We need the inlet tube of a vacuum gauge head. It carries gas from inside the port to the measuring bore and holds a dust filter that service staff can change.

Datum is the flange's sealing face. The aluminium body offers an 8.500 mm seat from 2.5 to 9 mm behind it, with a flat shoulder at 2.5. Ahead, the tube passes a centring ring of 10 mm bore. Its inlet must lie 15 to 25 mm ahead of the datum.

It takes a filter disc 6 × 3 mm, a wave washer 7 mm across working at 0.7 mm height, and a DIN 472 ring for an 8 mm bore, 0.8 thick. Live wires inside reach 2 mm off axis and 2.5 mm ahead of the datum; keep 0.5 mm clear.

A gas inrush can put 9 bar across the filter. Bakes reach 100 °C, and no air may be trapped. Yearly need: 2,000.

The tube is turned from aluminium 6061-T6, the same metal as the body, so the joint keeps its grip in a bake. The shank is 8.525 mm, 0.025 mm larger than its seat. Chilling it in liquid nitrogen and warming the body by 80 K opens about 0.05 mm, so it drops in without scraping. It is 6 mm long in a 6.5 mm seat, which leaves the corner open to the bore.

Outside it is 9.5 mm, to pass the ring, and it ends 19 mm ahead of the datum. The 6 mm bore clears the wires by 1 mm.

The filter sits in a 6.2 mm counterbore on a step round a 4 mm throat. At 9 bar the step carries 0.9 × 28.3 = 25.5 N, about 1.6 MPa. The mouth opens to 7.2 mm for the washer and 8 mm for the ring. The 8.4 mm ring groove leaves 0.55 mm of wall.

The model, in CadQuery:

```python
"""Nose tube."""

import cadquery as cq

RECESS_DEPTH = 2.5
EDGE = 0.2
BORE_D = 6
NOSE_D, NOSE_L, NOSE_EDGE = 9.5, 19, 0.3
SHANK_D, SHANK_L, SHANK_TIGHT = 8.5, 6, 0.025  # shrunk into the body
FILTER_T = 3
INLET_D, INLET_DEPTH, THROAT_D, THROAT_L = 6.2, 5.5, 4, 2
WASHER_ROOM = 0.7
WASHER_SEAT_D, WASHER_SEAT_DEPTH = 7.2, 2.8
MOUTH_D, GROOVE_D, GROOVE_W = 8, 8.4, 0.9  # DIN 472
RING_T = 0.8
FILTER_Z = NOSE_L - INLET_DEPTH
RING_Z = FILTER_Z + FILTER_T + WASHER_ROOM
GROOVE_Z = RING_Z + RING_T - GROOVE_W

nose = (
    cq.Workplane("XY", origin=(0, 0, -RECESS_DEPTH))
    .circle(NOSE_D / 2)
    .extrude(NOSE_L + RECESS_DEPTH)
    .faces(">Z").edges().chamfer(NOSE_EDGE)
    .faces("<Z").workplane()
    .circle((SHANK_D + SHANK_TIGHT) / 2)
    .extrude(SHANK_L)
    .faces("<Z").edges().chamfer(EDGE)
    .faces(">Z").workplane().hole(THROAT_D)
    .faces("<Z").workplane().hole(BORE_D, SHANK_L + RECESS_DEPTH + FILTER_Z - THROAT_L)
    .faces(">Z").workplane().hole(INLET_D, INLET_DEPTH)
    .faces(">Z").workplane()
    .cboreHole(WASHER_SEAT_D, MOUTH_D, NOSE_L - GROOVE_Z, WASHER_SEAT_DEPTH)
)
groove = cq.Workplane("XY", origin=(0, 0, GROOVE_Z)).circle(GROOVE_D / 2).extrude(GROOVE_W)

result = nose.cut(groove)
```
